A blown-fuse lamp sits deep inside a handle and runs on only 0.5 mA. Its light must show red at the handle's front.

Measure from the flat seat in the handle's face, inward. The seat is a round-ended recess, 13.1 x 5.5 mm. From its middle a window, 9 x 3.2 mm, goes through a wall 4 mm thick into a hollow chamber. The lamp is on a circuit board whose face lies 18.4 mm in, straight behind the window; keep the last 2 mm free for the lamp.

The part goes in from the front by hand and must stay there without glue. It covers an opening to live parts, so it must not come out in normal use or feed a flame. Expect only light touches from fingers. We build 100,000 handles a year, one lens in each.

So little light would be lost in 18 mm of dark chamber, so the lens carries its own light pipe. It is 3 x 2.9 mm and ends 16 mm in, 2.4 mm from the board.

Clear red polycarbonate gives the colour and is tough enough for snap legs. It must be rated V-0 to UL 94 at 1.2 mm, the thickness of plate and legs: ordinary polycarbonate is mostly V-2, and its burning drips can spread a flame. Many clear V-0 grades reach that rating only at about 3 mm. The front plate is 12.8 x 5.2 mm and 1.2 mm thick, with round ends to match the recess.

Two legs, 1.2 mm thick, pass the window either side of the pipe and catch 4.15 mm in, behind the 4 mm wall. Each barb has to move about 0.3 mm: 1.5 x 1.2 x 0.3 / 4.15² = 3% strain. That is high for repeated use but acceptable for one assembly.

Legs and pipe share one thickness and lie on the plate's middle plane, so the mould parts there and the barbs need no slide.

CAD program (CadQuery, mm):

```python
"""Lens. Origin: the middle of its seat."""

import cadquery as cq

PLAY = 0.1
CHAMBER_STEPS = [(12.2, 15.5), (13.8, 19.9), (16.2, 31.5)]  # only 13.8 is used here: the inner face of the 4 mm wall, on the same scale as LENS_SEAT and PIPE_END
LENS_SEAT = 17.8
LENS = (12.8, 5.2)
WINDOW = (9, 3.2)
PIPE_W, PIPE_END = 3, 1.8

x, grip = WINDOW[0] / 2 - PLAY, CHAMBER_STEPS[1][0] - LENS_SEAT - 1.5 * PLAY
thickness = WINDOW[1] - 0.3

lens = cq.Workplane("XZ").slot2D(*LENS).extrude(-1.2)

for way in (-1, 1):
    points = [(way * u, v) for u, v in ((x, 0), (x, grip), (x + 0.4, grip), (x + 0.4, grip - 0.4), (x - 0.1, grip - 1.6), (x - 1.2, grip - 1.6), (x - 1.2, 0))]
    clip = cq.Workplane("XY").polyline(points).close().extrude(thickness / 2, both=True)
    lens = lens.union(clip)

# light pipe
pipe_length = LENS_SEAT - PIPE_END
pipe = cq.Workplane("XY").box(PIPE_W, pipe_length, thickness).translate((0, -pipe_length / 2, 0))

result = lens.union(pipe)
```
